- Passes torque from a mitre gear to a belt pulley, or back, inside a robot wrist.
- All levels count from the gears' apex.
- Mitre gear: 10 mm bore with a 3 mm keyway, key centred at 26 mm.
- Ball bearings, 10 mm bore and 8 mm wide, at 35 to 43 mm and 45 to 53 mm.
- Rubber lip seal for a 10 mm shaft at 55 to 62 mm, with gear oil behind it.
- Pulley: 10 mm bore, 63 to 77 mm, key centred at 69.5 mm.
- Keys are 3 × 3 × 12 mm.
- Torque about 2 N m at peak, belt pull about 85 N, speed up to 5,100 rpm, both directions.
- Two in each robot: 600 a year.

Every neighbour has a 10 mm bore, so the shaft is 10 mm across over its whole 59 mm, except for one collar. That collar is 13 mm in diameter and fills the 2 mm between the bearings. Each inner ring seats against it, which fixes the shaft endways in both directions.

Strength is no concern. With the section reduced to 8.2 mm at a keyway, 2 N m gives 18 MPa of shear, and the keyway's flank sees 400 N / (9 × 1.8 mm) = 25 MPa.

Wear decides the material. The seal's lip rubs on the shaft at up to 5,100 rpm, so I turn it from 42CrMo4, mill two keyways 1.8 mm deep, then harden and grind it. Grinding also gives the bearing fits. The ends are chamfered 0.5 mm to lead the bearings on. That isn't enough for the seal: it goes on from the pulley's end, and the edges of the keyway there would cut its lip. Slip it on over a thin, smooth sleeve that covers the shaft's end and the whole keyway, then draw the sleeve off.

The part in CadQuery (millimetres):

```python
"""Cross shaft."""

import cadquery as cq

LEAD = 0.5  # lead-in chamfer of seats, spigots and shaft ends

MITRE_BACK = 33
MITRE_KEY = 26
SHIM = 2  # between a mitre gear and its bearing; picked in steps of 0.05 to set the mounting distance
GEAR_BEARING, BEARING_WIDTH = MITRE_BACK + SHIM, 8  # level of the first bearing 6000, behind the mitre gear and its shim
SHAFT = 10
KEY, KEY_DEPTH = (3, 12), 1.8  # DIN 6885 A
CARTRIDGE_TOP, CIRCLIP_DEPTH = 62, 9
PULLEY_GAP, PULLEY_WIDTH, PULLEY_KEY = 1, 14, 6.5
CROSS_SHAFT = (CARTRIDGE_TOP, CARTRIDGE_TOP + PULLEY_GAP + PULLEY_WIDTH, CARTRIDGE_TOP + PULLEY_GAP + PULLEY_KEY)


def keyways(d, levels):
    """The floor of a shaft's keyway looks toward +X."""
    return (
        cq.Workplane("YZ", origin=(d / 2 - KEY_DEPTH, 0, 0))
        .pushPoints([(0, level) for level in levels])
        .slot2D(KEY[1], KEY[0], 90)
        .extrude(KEY[0])
    )


def gear_shaft(top, end, key):
    """Two journals, with a collar that lies between the bearings."""
    low, high = GEAR_BEARING + BEARING_WIDTH, top - CIRCLIP_DEPTH - BEARING_WIDTH
    shaft = (
        cq.Workplane("XY", origin=(0, 0, 18))
        .circle(SHAFT / 2)
        .extrude(end - 18)
        .faces("<Z or >Z")
        .edges()
        .chamfer(LEAD)
    )
    collar = cq.Workplane("XY", origin=(0, 0, low)).circle(13 / 2).extrude(high - low)
    return shaft.union(collar).cut(keyways(SHAFT, (MITRE_KEY, key)))


result = gear_shaft(*CROSS_SHAFT)
```
